Six of these are needed a year, two on each buoy. One lifts a satellite antenna above the wet deck, the other a flashing light.

Datum is the top of the aluminium deck plate. There the plate is 5 mm thick, with a 25.2 mm hole for your part and open room below. The instrument's seat should be 80 to 100 mm above the plate.

Both instruments are up to 25 mm across and have an M18 × 1.5 stud, 28 mm long. Each comes with its lead fitted, ending in a plug 15 mm across, which must pass down through your part and the plate. The light's stud holds a magnetic switch, worked by a magnet held against the outside of the post, so keep less than 15 mm of non-magnetic material between magnet and stud.

Expect salt spray, sun and knocks from ropes.

Acetal doesn't corrode against the aluminium plate, lets the magnet's field through and cuts clean threads. Sun makes plain acetal chalk and crack, so the bar must be a UV-stabilised grade. The post is round throughout, so it is turned from bar.

It is 40 mm across and 88 mm high. Below its shoulder an M25 × 1.5 stud, 15 mm long, passes the 5 mm plate and leaves 10 mm for a lock nut. A relief groove lets the thread finish short of the shoulder, which then seats flat on the plate.

The bore is 16.5 mm: it passes the 15 mm plug, and is also the tapping size for M18 × 1.5. The top is threaded 32 mm deep for the 28 mm stud. Round that stud there are 11 mm of acetal, within the magnet's reach. The wall is thinnest at the relief groove, 3.1 mm. The top edge is chamfered 2 mm, so that ropes slide off.

CAD program (CadQuery, mm):

```python
"""Post."""

import cadquery as cq

LEAD = 0.5  # chamfer round the shoulder's outer edge
POST_D, POST_H, POST_EDGE = 40, 88, 2
FINE_PITCH, RELIEF_W, RELIEF_DEPTH = 1.5, 3.15, 1.15
POST_THREAD = 25
POST_STUD_L = 15
STUD_D = 18
STUD_TAP = 32
POST_BORE = STUD_D - FINE_PITCH  # antenna and flasher go in and come out with their plugs on


def stud(d, length):
    """The outline of a fine-threaded stud under z = 0, from its tip to the shoulder."""
    root = d / 2 - RELIEF_DEPTH
    return [(root, -length), (d / 2, RELIEF_DEPTH - length), (d / 2, -RELIEF_W), (root, -RELIEF_W), (root, 0)]


r, bore = POST_D / 2, POST_BORE / 2
post = (
    cq.Workplane("XZ")
    .polyline([(bore, -POST_STUD_L), *stud(POST_THREAD, POST_STUD_L), (r - LEAD, 0), (r, LEAD),
               (r, POST_H - POST_EDGE), (r - POST_EDGE, POST_H), (bore, POST_H)])
    .close()
    .revolve(360, (0, 0, 0), (0, 1, 0))
    .faces(">Z").workplane(origin=(0, 0, POST_H))
    .hole(STUD_D, STUD_TAP)
)

result = post
```
